- The rear wall of a hood that surrounds a water jet breaking concrete. It stops rubble and spray.
- Datum: the lance's axis, and the ground.
- Lower edge: 232 mm behind the lance, 88 mm up. The wall leans toward the lance and reaches 165 mm behind it at 255 mm up.
- At that height it must join an upright carrier plate 8 mm thick, whose faces are 124 and 132 mm behind the lance and whose lower edge is at 255 mm.
- Side walls lean inward: 720 mm apart at the lower edge, 590 mm at the top. The joints must be tight.
- A 6 mm rubber flap hangs inside the lower edge, held by six M6 screws at 120 mm spacing, 17 mm up the slope.
- Hits from flying concrete; constant wet. 30 a year.

One bent sheet makes both the leaning wall and the ledge under the carrier plate, so the corner between them has no seam. I use 4 mm S355, laser-cut and bent once through 68° on an 8 mm inside radius, then welded and painted.

The wall is 180 mm up the slope. The ledge runs 41 mm forward, to the front face of the carrier plate, so the plate stands fully on it and can be welded on both sides.

The ends of the sloping part follow the lean of the side walls, and so meet the sides without filler pieces. The cut runs straight from 720 mm at the lower edge to 595 mm at the start of the bend, 172 mm up the slope, and narrows to 587 mm only through the bend. If it were down to 587 mm at 168 mm up, where the sides are still 599 mm apart, the gap on each side would grow from nothing at the lower edge to 5.6 mm there, more than the sheet's thickness. With this cut it stays within 1.4 mm on the outer face, and the weld closes it. Six 6.6 mm holes, 17 mm above the edge, take the flap's screws; the laser cuts them in the flat.

CAD program (CadQuery, mm):

```python
"""Shroud rear. The lance's axis stands at x = -1210, y = 0, and the front is -x; the ground is z = 0."""

import math
import cadquery as cq


def row(first, step, count):
    return [first + k * step for k in range(count)]


SIDES = (-1, 1)  # left, right
CLEAR = {3: 3.4, 4: 4.5, 5: 5.5, 6: 6.6, 8: 9, 10: 11, 12: 13.5, 16: 17.5, 20: 22, 30: 33}
BEND = 2  # inside bend radius, in thicknesses
HEAD_X = -1063
HEAD_T = 15
HEAD_FACE = HEAD_X - HEAD_T
SHROUD_T = 4
SHROUD_LOW = 88
SHROUD_HIGH = 255
SHROUD_HALF = (360, 295)
NECK_T = 8
SHROUD_REAR = [(-978, SHROUD_LOW), (-1045, SHROUD_HIGH), (HEAD_FACE - NECK_T, SHROUD_HIGH)]
SKIRT_LAP = 34
FLAP_HALF = 390
FLAP_SCREWS = row(-300, 120, 6)

low, bend, end = SHROUD_REAR
slope = math.atan2(bend[1] - low[1], low[0] - bend[0])  # of the lower facet, from level

# The plane of the shroud panel at its rim: x runs up the slope, z points outward.
REAR_RIM = cq.Plane(
    origin=(low[0], 0, low[1]),
    xDir=(-math.cos(slope), 0, math.sin(slope)),
    normal=(math.sin(slope), 0, math.cos(slope)),
)

# The bent sheet lies inside the path
inner_low = (low[0] - SHROUD_T * math.sin(slope), low[1] - SHROUD_T * math.cos(slope))
inner_bend = (bend[0] - SHROUD_T * math.tan(slope / 2), bend[1] - SHROUD_T)
inner_end = (end[0], end[1] - SHROUD_T)

result = (
    cq.Workplane("XZ")
    .polyline([low, bend, end, inner_end, inner_bend, inner_low])
    .close()
    .extrude(SHROUD_HALF[0], both=True)
    .edges(cq.selectors.NearestToPointSelector((bend[0], 0, bend[1])))
    .fillet((BEND + 1) * SHROUD_T)
    .edges(cq.selectors.NearestToPointSelector((inner_bend[0], 0, inner_bend[1])))
    .fillet(BEND * SHROUD_T)
)

# The lower facet and the bend are cut to the leaning sides, the ledge to the waist
waist = SHROUD_HALF[1] - 1.3
long = math.dist(low, bend) + 2  # close to the bend's end, seen square to the slope
for s in SIDES:
    side = (
        cq.Workplane(REAR_RIM)
        .polyline([
            (0, s * SHROUD_HALF[0]),
            (long, s * waist),
            (long + 50, s * waist),
            (long + 50, s * FLAP_HALF),
            (0, s * FLAP_HALF),
        ])
        .close()
        .extrude(50, both=True)
    )
    result = result.cut(side)

screws = (
    cq.Workplane(REAR_RIM)
    .pushPoints([(SKIRT_LAP / 2, y) for y in FLAP_SCREWS])
    .circle(CLEAR[6] / 2)
    .extrude(-SHROUD_T)
)
result = result.cut(screws)
```
